A brushless motor has its magnets in a ring that spins round the winding. This part joins that ring to the shaft and carries the propeller. Datum: the motor's mounting face, z up.

- Shaft: 4 across, with a shoulder 5.5 across at z = 22.
- Propeller: hub 12 across, sits at z = 30.5. A nut above clamps it, and the user needs a hold against that nut.
- Steel ring: 42 outside, 39 inside, top at z = 20.5, to be bonded on.
- 14 magnets, 7 wide and 1.5 thick, bonded evenly inside the ring, tops at z = 18.5. They need spacing while the glue sets.
- Winding: core 35 across, coils up to z = 19.3. The gap to the magnets is only 0.45.
- 0.19 N m; up to 8,325 rpm.
- The winding's heat must get out at the top.
- 12,000 a year.

With 0.45 between magnets and core, concentricity matters most. The part is turned from 6061-T6 bar, and the spigot for the ring and the shaft's bore are cut in one chucking. Aluminium keeps the spinning mass low and is not magnetic.

The bore is 3.97, a press fit of 0.03 on the shaft. The spigot measures 38.95, leaving room for glue in the ring. It runs down to z = 16.5, and 14 milled pockets, 7.1 wide, turn its last 2 mm into fingers that space the magnets. Inside, it is bored to 36.6, clear of the core by 0.8.

A 2 mm web at z = 22 to 24 clears the coils by 2.7. Five holes of 8 let the heat out and leave 6 between them. At that radius 0.19 N m is only 16 N, so the web is strong enough.

The hub is 10 across, with two flats 8 apart and 5 high for a spanner.

The model, in FreeCAD:

```python
"""Bell cap."""

import FreeCAD as App
import Part
from FreeCAD import Vector

MAGNETS = 14
MAGNET_W = 7
BOND = 0.05
CAN_D, CAN_BORE, CAN_Z, MOTOR_H = 42, 39, (8, 20.5), 24
CAP_WEB, CAP_SPIGOT, CAP_BORE, CAP_CHAMFER = 2, 2, 36.6, 1
FINGER_L = 2  # the spigot runs on between the magnets and spaces them
HUB_D, HUB_Z, HUB_FLATS, VENTS, VENT_D, VENT_R = 10, 30.5, (8, 5), 5, 8, 12  # flats for a spanner: across, high
SHAFT_D = 4
SHAFT_PRESS = 0.03
EDGE = 0.3  # lead-ins and broken edges
SIDES = (1, -1)
ORIGIN, AXIS = Vector(0, 0, 0), Vector(0, 0, 1)


def half_section(points):
    """The section of a turned piece, from (radius, height) corners."""
    corners = [Vector(x, 0, z) for x, z in points]
    return Part.Face(Part.makePolygon(corners + corners[:1]))


MAGNET_TOP = CAN_Z[1] - CAP_SPIGOT

# With ring and magnets on, it is spun and trimmed with epoxy putty to balance grade G6.3
r, under, low = CAN_D / 2, MOTOR_H - CAP_WEB, MAGNET_TOP - FINGER_L
spigot, bore = (CAN_BORE - BOND) / 2, (SHAFT_D - SHAFT_PRESS) / 2
part = half_section([
    (bore, under), (CAP_BORE / 2, under), (CAP_BORE / 2, low),
    (spigot - EDGE, low), (spigot, low + EDGE), (spigot, CAN_Z[1]),
    (r - EDGE, CAN_Z[1]), (r, CAN_Z[1] + EDGE), (r, MOTOR_H - CAP_CHAMFER),
    (r - CAP_CHAMFER, MOTOR_H), (HUB_D / 2, MOTOR_H),
    (HUB_D / 2, HUB_Z - EDGE), (HUB_D / 2 - EDGE, HUB_Z), (bore, HUB_Z),
]).revolve(ORIGIN, AXIS, 360)

vent = Part.makeCylinder(VENT_D / 2, MOTOR_H, Vector(VENT_R, 0, 0))
for i in range(VENTS):
    part = part.cut(vent.rotated(ORIGIN, AXIS, i * 360 / VENTS))

slot_w = MAGNET_W + 2 * BOND
slot = Part.makeBox(MAGNET_W, slot_w, FINGER_L, Vector((CAP_BORE - MAGNET_W) / 2, -slot_w / 2, low))
for i in range(MAGNETS):
    part = part.cut(slot.rotated(ORIGIN, AXIS, i * 360 / MAGNETS))

for side in SIDES:
    y = side * (HUB_FLATS[0] + HUB_D) / 2
    part = part.cut(Part.makeBox(HUB_D, HUB_D, HUB_FLATS[1], Vector(-HUB_D / 2, y - HUB_D / 2, HUB_Z - HUB_FLATS[1])))

result = part.removeSplitter()
Part.show(result)
```
